Needed 10,000 times a year, this piece carries a servo motor's rear bearing, shelters its encoder and seats its connector. Measured back from its front joint face and out from the shaft axis, with x to the right as seen from the front and y up to the connector: it centres in a 65.5 mm housing bore, sealed by an O-ring of 1.5 mm cord, with a 2.5 mm dowel at (12.4, 32.8), and takes four M4 screws that enter 8.5 mm at (-18.5, 31.2) and its quarter turns. The 32 x 10 mm bearing runs from 4 mm ahead of the face to 6 mm behind, must slide as the shaft grows, and has a spring washer in a 2 mm gap behind it. The potted winding, 40 mm across inside, ends 1.8 mm ahead of the face out to 59.2 mm across, and 5.9 mm ahead beyond that. An encoder 36 mm across ends 39 mm back; its arm needs two M3 threads at x = ±24, 14 mm back. Three 1.6 mm leads pass at radius 27.2 and 45°, 75° and 105°, a sensor pair in a 3.2 mm sleeve at radius 26.2 and 135°. Beside the encoder the leads lie in loops, out to radius 29. A 25 mm square connector sits 41.5 mm above the axis, 25.5 mm back, on M2.5 screws 19.8 mm apart. An earth screw and a sealed rear cover are also needed. Behind the face there are 50 mm of length in a 72 mm square, which only the connector's seat may leave. The bearing load is 150 N.

A bearing hub, a deep room and a raised connector seat in one shell call for die-cast A380, with one slide for the pedestal. A 4.5 mm floor carries the hub. The 32 mm bearing seat gets 0.02 mm of play so that the outer ring can slide, and its pocket ends 2 mm behind the bearing, to hold the washer.

A curved window 7.6 mm wide, from 45° to 135°, lets all the leads through beside the hub. Three 8 mm bosses at 24 mm radius stand behind the floor: two take the encoder's arm and the third the earth screw. Each is tied to the hub. They and the corners are cored, to avoid thick lumps that would shrink and leak.

The pedestal rises 5.5 mm above the body, with a 16 mm way for the leads. Apart from the threads and the dowel hole, only the registers, the bearing pocket and the faces that seat or seal are machined.

The part in CadQuery (millimetres):

```python
"""Rear housing.

z = 0 is the front joint face and z points forward, so what lies behind the face is negative; y points up to the connector.
HOUSING_Z, REAR_Z, END_Z, COVER_Z and REAR_BEARING_Z count instead from the motor's flange face, 106 ahead of the joint face.
"""

import cadquery as cq
from math import cos, radians, sin, tan

FRAME = 72
HALF = FRAME / 2
SHIELD_L, HOUSING_L, REAR_L = 23, 83, 48
HOUSING_Z = -SHIELD_L
REAR_Z = HOUSING_Z - HOUSING_L
END_Z = REAR_Z - REAR_L
EDGE_R, REAR_EDGE_R = 2, 1  # long edges beside the corner recesses, and round the rear face
HOUSING_WALL = 24
REAR_WALL = 26.5
HOUSING_ROOT_R = 2.5
REAR_ROOT_R = 4
REAR_RAMP = 7
REAR_DRAFT = 1
CORE_DRAFT = 1
LEAD = 0.5  # lead-in of bores and spigots
STOCK = 0.5  # on the faces of castings that are machined
TIE_AT = (-18.5, 31.2)
TIE_THREAD = 11
TIE_DRILL = 14
TIE_MOUTH_D = 4.6  # lead-in of the tapped holes
REAR_REGISTER_D = 65.5
COVER_REGISTER_D = 64.5
REGISTER_L, REGISTER_WALL, REGISTER_PLAY = 5.5, 2.6, 0.05
GROOVE_DEPTH = 1.15
GROOVE_W = 2
GROOVE_AT = 1
DOWEL_AT = (12.4, 32.8)
DOWEL_SEAT_D = 2.48
DOWEL_MOUTH_D = 3.2
DOWEL_DRILL = 7.5
REAR_BEARING = (12, 32, 10)
REAR_BEARING_Z = -112
REAR_SEAT_PLAY = 0.02
WAVE_GAP = 2
FLOOR_T, ROOM_D = 4, 63.9
REAR_HUB_D, REAR_HUB_BORE, REAR_HUB_WALL = 38, 22, 2.5
POCKET_Z = REAR_BEARING_Z - WAVE_GAP - REAR_Z
REAR_HUB_END = POCKET_Z - REAR_HUB_WALL
WINDOW_R, WINDOW_W, WINDOW_ARC = 25, 7.6, (45, 135)  # way for the leads
BOSS_D, BOSS_Z, BOSS_CORE_DEPTH, ARM_SCREW_R, EARTH_AT = 8, -14, 6.5, 24, (0, -24)
COVER_T = 3
COVER_RIM = 1.5
COVER_SCREW_AT = (20, 29.3)
COVER_Z = END_Z + COVER_T
CORE_D, CORE_DEPTH, REAR_CORE_D, REAR_CORE_DEPTH, REAR_CORE_AT = 5, 37, 5.5, 28, (-20.6, 30.3)  # cored holes: the first diameter in the bosses, the rest in the corners
TIE_CORE_D, TIE_CORE_DEPTH, CORNER_CORE_D = 3, 11, 5
BOSSES = [(ARM_SCREW_R, 0), (-ARM_SCREW_R, 0), EARTH_AT]
PEDESTAL, PEDESTAL_R, PEDESTAL_H, PEDESTAL_Z = 25, 2.6, 5.5, -25.5
PEDESTAL_BORE = 16
PAD_W, PAD_L, PAD_H = 35, 35.5, 0.3
PEDESTAL_Y = HALF + PEDESTAL_H
BASE_SCREWS = 19.8
M25_THREAD = 5.5
M25_DRILL = 7


def four(x, y):
    """A point and its three copies, a quarter turn apart."""
    return [(x, y), (-y, x), (-x, -y), (y, -x)]


def slope(length, angle):
    return abs(length) * tan(radians(angle))


def turned(points):
    """A round piece about z, from its half section (radius, z)."""
    return cq.Workplane("XZ").polyline(points).close().revolve(360, (0, 0, 0), (0, 1, 0))


def cone(r, z, end_r, end_z):
    """A cone about z, from one radius and height to the other."""
    return turned([(0, z), (r, z), (end_r, end_z), (0, end_z)])


def copies(piece, points, plane="XY"):
    """The piece at each of the points on the plane."""
    return cq.Workplane(plane).pushPoints(points).eachpoint(lambda loc: piece.val().moved(loc), True)


def cross(z, half, wall, root_r, edge_r=EDGE_R):
    """The body's section: a square with a recess in each corner."""
    quarters = zip(four(half, wall), four(wall, wall), four(wall, half))
    points = [(x, y, z) for quarter in quarters for x, y in quarter]
    face = cq.Face.makeFromWires(cq.Wire.makePolygon(points, close=True))
    face = face.fillet2D(edge_r, [v for v in face.Vertices() if abs(abs(v.X) - abs(v.Y)) > 0.01])
    face = face.fillet2D(root_r, [v for v in face.Vertices() if abs(abs(v.X) - abs(v.Y)) < 0.01])
    return face.outerWire()


def register(bore, way):
    """Radius and height along a turned spigot with its O-ring groove, from the joint face to the tip."""
    r, bottom = (bore - REGISTER_PLAY) / 2, bore / 2 - GROOVE_DEPTH
    path = [(r, 0), (r, GROOVE_AT), (bottom, GROOVE_AT), (bottom, GROOVE_AT + GROOVE_W), (r, GROOVE_AT + GROOVE_W), (r, REGISTER_L - LEAD), (r - LEAD, REGISTER_L)]
    return [(x, way * z) for x, z in path]


def register_cut(bore, way, face, inner):
    """What the lathe takes from a cast joint face, its spigot and the spigot's tip."""
    beyond = way * (REGISTER_L + 2)
    path = [(FRAME, 0), *register(bore, way), (inner, way * REGISTER_L), (inner, beyond), (FRAME, beyond)]
    return turned([(r, face + z) for r, z in path])


def cast_spigot(bore, way, face):
    """A spigot as cast."""
    lean, inner = slope(REGISTER_L, 3), bore / 2 - REGISTER_WALL
    tip = face + way * (REGISTER_L + STOCK)
    outer, root = bore / 2 + STOCK, face + way * STOCK
    return turned([(inner - lean, face), (outer + lean + 0.6, face), (outer + lean + 0.6, root), (outer + lean, root + way * 0.6), (outer, tip), (inner, tip)])


def tapped_hole(size, core, thread, depth, mouth=None):
    """A blind hole along -z with a carbide drill's point, its thread and its lead-in."""
    lead = [(mouth / 2, 0), (size / 2, (size - mouth) / 2)] if mouth else [(size / 2, 0)]
    return turned([(0, 0), *lead, (size / 2, -thread), (core / 2, -thread), (core / 2, -depth), (0, -depth - slope(core / 2, 20))])


def dowel_hole(d):
    """A jig-drilled blind hole along -z, with its lead-in."""
    return turned([(0, 0), (DOWEL_MOUTH_D / 2, 0), (d / 2, (d - DOWEL_MOUTH_D) / 2), (d / 2, -DOWEL_DRILL), (0, -DOWEL_DRILL - slope(d / 2, 31))])


PEDESTAL_TOP = cq.Plane(origin=(0, PEDESTAL_Y, PEDESTAL_Z), xDir=(0, 0, 1), normal=(0, 1, 0))
COVER_FACE = COVER_Z - REAR_Z


def cover_section(inset):
    """Half width, recess wall and root radius of the rear face, set in from its edge."""
    inset += slope(REAR_L - REAR_RAMP, REAR_DRAFT)
    return HALF - inset, REAR_WALL - inset, REAR_ROOT_R + inset


def encoder_room():
    """The room behind the floor, round the bearing hub."""
    floor, hub = ROOM_D / 2 - slope(COVER_FACE + FLOOR_T, CORE_DRAFT), REAR_HUB_D / 2
    return turned([(0, COVER_FACE), (ROOM_D / 2, COVER_FACE), (floor, -FLOOR_T - 1), (floor - 1, -FLOOR_T), (hub + 1, -FLOOR_T), (hub, -FLOOR_T - 1),
                   (hub - 0.4, REAR_HUB_END), (0, REAR_HUB_END)])


def window(z, width):
    """The section of the way for the leads: a slot along an arc."""
    def at(r, angle):
        return r * cos(radians(angle)), r * sin(radians(angle))

    start, end = WINDOW_ARC
    middle = (start + end) / 2
    inner, outer = WINDOW_R - width / 2, WINDOW_R + width / 2
    return (
        cq.Workplane("XY", origin=(0, 0, z))
        .moveTo(*at(outer, start))
        .threePointArc(at(outer, middle), at(outer, end))
        .tangentArcPoint(at(inner, end), relative=False)
        .threePointArc(at(inner, middle), at(inner, start))
        .tangentArcPoint(at(outer, start), relative=False)
        .close()
        .val()
    )


def cast_rear_housing():
    seat_r = REAR_BEARING[1] / 2 - STOCK
    front = HALF - slope(REAR_RAMP, REAR_DRAFT)
    draft = slope(REAR_L - REAR_RAMP, REAR_DRAFT)
    body = cq.Solid.makeLoft([cross(-REAR_RAMP, HALF, REAR_WALL, REAR_ROOT_R), cross(-REAR_L, *cover_section(0), EDGE_R - draft)], True)
    recess = cq.Solid.makeLoft([cross(-REAR_L, *cover_section(COVER_RIM - 0.15), 1.5), cross(COVER_FACE, *cover_section(COVER_RIM), 1.5)], True)
    ramp = cq.Solid.makeLoft([cross(-REAR_RAMP, HALF, REAR_WALL, REAR_ROOT_R), cross(0, front, HOUSING_WALL, HOUSING_ROOT_R), cross(STOCK, front - 0.02, HOUSING_WALL - 0.1, HOUSING_ROOT_R)], True)
    rear = cq.Workplane(obj=body).faces("<Z").edges().fillet(REAR_EDGE_R).cut(cq.Workplane(obj=recess)).union(cq.Workplane(obj=ramp))

    # pad and pedestal of the connector
    pad = cq.Workplane("XY").box(PAD_W, 2, PAD_L).translate((0, HALF + PAD_H - 1, -REAR_RAMP - PAD_L / 2))
    pedestal = (
        cq.Workplane(PEDESTAL_TOP)
        .workplane(offset=PAD_H - PEDESTAL_H)
        .placeSketch(cq.Sketch().rect(PEDESTAL + 0.2, PEDESTAL + 0.2).vertices().fillet(PEDESTAL_R))
        .extrude(PEDESTAL_H - PAD_H + STOCK, taper=REAR_DRAFT)
    )
    rear = rear.union(pad).union(pedestal).cut(encoder_room())

    boss = cone(BOSS_D / 2 - 0.4, BOSS_Z - STOCK, BOSS_D / 2, -FLOOR_T)
    tie = cone(BOSS_D / 2 - 1, REAR_HUB_END + 0.5, BOSS_D / 2 - 0.7, -FLOOR_T)  # ties each boss to the hub
    core = cone(CORE_D / 2 - 0.4, -BOSS_CORE_DEPTH, CORE_D / 2, STOCK)
    rear = (
        rear.union(copies(boss, BOSSES))
        .union(copies(tie, [(0.83 * x, 0.83 * y) for x, y in BOSSES]))
        .cut(copies(core, BOSSES))
    )

    rear = (
        rear.union(cast_spigot(REAR_REGISTER_D, 1, 0))
        .union(cone(REAR_HUB_D / 2, 0, REAR_HUB_D / 2 - 0.3, REGISTER_L + STOCK))
        .cut(turned([(0, REGISTER_L + STOCK), (seat_r + 0.2, REGISTER_L + STOCK), (seat_r - 0.2, POCKET_Z + STOCK), (REAR_HUB_BORE / 2 + 0.2, POCKET_Z + STOCK),
                     (REAR_HUB_BORE / 2, REAR_HUB_END), (0, REAR_HUB_END)]))
    )

    # ways for the leads
    depth = FLOOR_T + STOCK + 1.5
    way = cq.Solid.makeLoft([window(STOCK, WINDOW_W), window(STOCK - depth, WINDOW_W - 2 * slope(depth, 3))], True)
    bore = cone(PEDESTAL_BORE / 2 - 0.5, STOCK - (PEDESTAL_Y - ROOM_D / 2 + 3), PEDESTAL_BORE / 2, STOCK)
    rear = rear.cut(cq.Workplane(obj=way)).cut(copies(bore, [(0, 0)], PEDESTAL_TOP))

    # the corners are cored from both ends: place, z of the mouth, diameter, depth
    for place, z, d, depth in ((TIE_AT, STOCK, TIE_CORE_D, -TIE_CORE_DEPTH), (REAR_CORE_AT, COVER_FACE, REAR_CORE_D, REAR_CORE_DEPTH),
                               (COVER_SCREW_AT, REGISTER_L + STOCK, CORNER_CORE_D, -CORE_DEPTH - REGISTER_L - STOCK),
                               (COVER_SCREW_AT, COVER_FACE, 2.5, -COVER_FACE - CORE_DEPTH)):
        pin = cone(d / 2, z, d / 2 - slope(depth, CORE_DRAFT), z + depth)
        rear = rear.cut(copies(pin, four(*place)))
    return rear


def rear_bore():
    """The turned pocket of the rear bearing, from the mouth in."""
    seat = (REAR_BEARING[1] + REAR_SEAT_PLAY) / 2
    return [(seat + LEAD, REGISTER_L), (seat, REGISTER_L - LEAD), (seat, POCKET_Z), (REAR_HUB_BORE / 2, POCKET_Z)]


def cover_seat():
    """The turned seat of the cover, from the mouth in."""
    r, end = COVER_REGISTER_D / 2, COVER_FACE + REGISTER_L + 0.5
    return [(r + LEAD, COVER_FACE), (r, COVER_FACE + 2 * LEAD), (r, end), (r - 1, end + 2)]


rear = (
    cast_rear_housing()
    .cut(register_cut(REAR_REGISTER_D, 1, 0, 0))
    .cut(turned([(0, REGISTER_L), *rear_bore(), (0, POCKET_Z)]))
    .cut(turned([(0, COVER_FACE), *cover_seat(), (0, cover_seat()[-1][1])]))
    .cut(copies(tapped_hole(4, 3.3, TIE_THREAD, TIE_DRILL, TIE_MOUTH_D), four(*TIE_AT)))
    .cut(copies(dowel_hole(DOWEL_SEAT_D), [DOWEL_AT]))
    .cut(cq.Workplane("XY", origin=(0, 0, BOSS_Z)).pushPoints(BOSSES).circle(3 / 2).extrude(-BOSS_Z))  # M3
    .cut(cq.Workplane("XY", origin=(0, 0, BOSS_Z)).pushPoints(BOSSES).circle(BOSS_D / 2).extrude(-STOCK))
    .cut(cq.Workplane("XY", origin=(0, 0, COVER_FACE)).pushPoints(four(*COVER_SCREW_AT)).circle(3 / 2).extrude(-COVER_FACE - CORE_DEPTH))  # M3
    .cut(cq.Workplane(PEDESTAL_TOP).box(PAD_W, PAD_W, 2 * STOCK, centered=(True, True, False)))
    .cut(copies(tapped_hole(2.5, 2.05, M25_THREAD, M25_DRILL), four(BASE_SCREWS / 2, BASE_SCREWS / 2), PEDESTAL_TOP))
)

result = rear
```
